A gardener's palm, often wet or gloved, presses on this cover with up to 300 N while cutting with one-handed pruning shears, and it must neither creep along the handle nor peel off. It sits on the outer side of a painted aluminium handle 14 mm thick, between steps 39 and 129 mm below the pivot, where a rib 3.6 mm thick, with a bead 5.2 mm thick along its outer edge, stands out from the handle's wall and runs the whole length. Sap, rain and sun reach it, and 100,000 a year are needed.

Wet hands and a beaded rib both point to a soft thermoplastic rubber, TPE, injected over the painted handle. The rubber flows behind the bead and is locked on from end to end, without glue or holes.

The grip is 12 mm thick, 1 mm below the handle's face on each side, and ends against the handle's steps, so it has no loose edge for a glove to lift. Its outer side is a long, gentle crown rounded towards both faces, which spreads the palm's force. Over the rib at mid-length the rubber is about 1.7 mm thick: enough to feel soft, while the metal close beneath carries the load.

At the end nearer the jaws it rises to a ridge that keeps the hand from sliding forward.

The part in FreeCAD (millimetres):

```python
"""Left grip, lying flat: origin on the pivot's axis, y towards the jaws, z = 0 midway through the thickness."""

import math

import FreeCAD as App
import Part
from FreeCAD import Vector

HANDLE_HALF, GRIP_HALF = 7, 6
EDGE_ROUND = [(0, 0), (0.3, 0.07), (0.58, 0.18), (0.8, 0.37), (0.94, 0.67), (1, 1)]  # shares of height and of the move
LEFT_HANDLE = [
    (-2.9, -16.6, 1.2, -1, -0.5), (-17.5, -11.4, 1.5, 1.3, -1.3), (-26.4, -39.1, 0.8, 2.2, -0.2), (-14.8, -45.3, 16, 1, 0.5),
    (-15.2, -88, 220, 1, 0), (-7.6, -124.5, 5, 1, 0), (-11, -129, 0.8, 2.2, -0.6), (-6.9, -140.2, 1.6, 2.8, 1.6), (-3.6, -140.2, 2, 1, 1.6),
    (6.5, -136.2, 5, -0.8, 0.6), (6.3, -127.5, 5, -0.8, -0.5), (-1.2, -124, 4, -1.8, -0.3), (-5.1, -69, 170, -2, 0), (-1, -43, 20, -1.4, 0)]  # a land on the butt takes the gate
LEFT_GRIP = [
    (-26.1, -38.6, 0.5, 2.6, -0.6), (-27.2, -43, 3, 3.8, 0.3), (-19.7, -52, 12, 4, 1), (-22.8, -88, 140, 5.5, 0),
    (-11.4, -128.9, 0.5, 2.6, 0.4), (-5.5, -126, 0.5, -0.2, 0.2), (-11, -88, 20, -0.2, 0), (-12, -43, 5, -0.2, -0.2)]
RIB = [(0, 0.4), (2.6, 0.47)]  # the rib under a grip: height, and share of the grip's move
RIB_GROOVE = [(1.8, 0.9), (3, 0.84)]  # along both its faces: it leaves a bead that keys the rubber from end to end


def outline(corners, share=0, z=0):
    """A wire at height z with rounded corners, each moved by that share of its dx, dy."""
    points = [Vector(x + dx * share, y + dy * share, z) for x, y, _, dx, dy in corners]
    rounds = []  # where each corner's arc starts, passes and ends
    for i, point in enumerate(points):
        back = (points[i - 1] - point).normalize()
        ahead = (points[(i + 1) % len(points)] - point).normalize()
        radius = corners[i][2]
        half_angle = back.getAngle(ahead) / 2
        reach = radius / math.tan(half_angle)
        middle = point + (back + ahead).normalize() * (radius / math.sin(half_angle) - radius)
        rounds.append((point + back * reach, middle, point + ahead * reach))

    edges = []
    last = rounds[-1][2]
    for start, middle, end in rounds:
        edges.append(Part.LineSegment(last, start).toShape())
        edges.append(Part.Arc(start, middle, end).toShape())
        last = end
    return Part.Wire(edges)


def rounded_slab(corners, levels):
    """A body on both sides of z = 0, lofted through the levels (z, share)."""
    half = Part.makeLoft([outline(corners, share, z) for z, share in levels], True, False, False, 8)
    return half.fuse(half.mirror(Vector(0, 0, 0), Vector(0, 0, 1)))


def edge_round(half):
    return [(half * height, share) for height, share in EDGE_ROUND]


def handle_body(corners, grip):
    """What the rubber is moulded over: the beaded rib for the grip and the arm."""
    rib = rounded_slab(grip, RIB).cut(rounded_slab(grip, RIB_GROOVE))
    return rib.fuse(rounded_slab(corners, edge_round(HANDLE_HALF)))


corners = LEFT_GRIP
handle = LEFT_HANDLE

rubber = rounded_slab(corners, edge_round(GRIP_HALF)).cut(handle_body(handle, corners))

result = rubber
Part.show(result)
```
